- Job: close the filler of a small water tank that its owner refills by hand, often with wet fingers.
- Filler: an oval hole, 20 × 15 at its rim, narrowing by 1 degree a side over a depth of 8.6. The neck's rim is 23 × 18 outside. Datum: the rim, at the hole's centre.
- The rim lies 2.0 below the surrounding cover. Round the neck is a recess, whose floor lies 6.6 below the rim. It reaches 13.5 from the centre at one end and 28.5 at the other, and narrows from 22 to 15 wide.
- The tank slides into a bay whose edge passes 2.4 above the rim.
- Worst load: the tank carried on end, with 230 mm of water over the plug. That is 2.3 kPa on 252 mm², or 0.6 N.
- Clean tap water at room temperature.
- 60,000 a year.

The plug has to seal a moulded oval hole, come out by hand and stay under the bay's edge. Silicone is soft, stands water and recovers after long squeezing. It is pressed from a charge in a simple two-part mould.

The spigot is 20.6 × 15.6, so it is squeezed by 0.3 a side. It tapers by the same 1 degree as the hole, which keeps that squeeze even over its 5 mm length. It is hollow from below, with a wall of about 1.9, so that it gives way when pushed in. Friction has only 0.6 N to hold.

A 24 × 19 flange rests on the neck's rim. It is 1.9 thick, just under the cover's surface and 0.5 below the bay's edge. A tab 10 wide runs 16.5 from the centre into the long end of the recess, where 12 mm remain for a fingertip.

CAD program (FreeCAD, mm):

```python
"""Fill plug. Its origin is on the filler neck's rim."""

import math
import FreeCAD as App
import Part
from FreeCAD import Vector

DRAFT = 1
WALL = 2
FILL_L = 20
FILL_W = 15
FILL_SQUEEZE = 0.3
PLUG_TAB = 16.5


def oval(length, width, z):
    reach, r = (length - width) / 2, width / 2
    return Part.Wire([
        Part.LineSegment(Vector(-reach, -r, z), Vector(reach, -r, z)).toShape(),
        Part.Arc(Vector(reach, -r, z), Vector(reach + r, 0, z), Vector(reach, r, z)).toShape(),
        Part.LineSegment(Vector(reach, r, z), Vector(-reach, r, z)).toShape(),
        Part.Arc(Vector(-reach, r, z), Vector(-reach - r, 0, z), Vector(-reach, -r, z)).toShape(),
    ])


def prism(length, width, z0, z1):
    """The oval drawn from z0 to z1. It has its own size at z0 and narrows toward z1."""
    inset = abs(z1 - z0) * math.tan(math.radians(DRAFT))
    return Part.makeLoft([oval(length, width, z0), oval(length - 2 * inset, width - 2 * inset, z1)], True, True)


# flange, and the tab that pulls it out
flange = Part.Face(oval(FILL_L + 4, FILL_W + 4, 0)).extrude(Vector(0, 0, WALL - 0.1))
tab = Part.makeBox(PLUG_TAB, 10, WALL - 0.1, Vector(0, -5, 0))
corners = [e for e in tab.Edges
           if e.BoundBox.ZLength > 1 and abs(e.CenterOfMass.x - PLUG_TAB) < 0.01]
tab = tab.makeFillet(3, corners)

plug = flange.fuse(tab).removeSplitter()
plug = plug.fuse(prism(FILL_L + 2 * FILL_SQUEEZE, FILL_W + 2 * FILL_SQUEEZE, 0, -5)).removeSplitter()
plug = plug.cut(prism(FILL_L - 3.2, FILL_W - 3.2, -5, 0)).removeSplitter()

result = plug
Part.show(result)
```
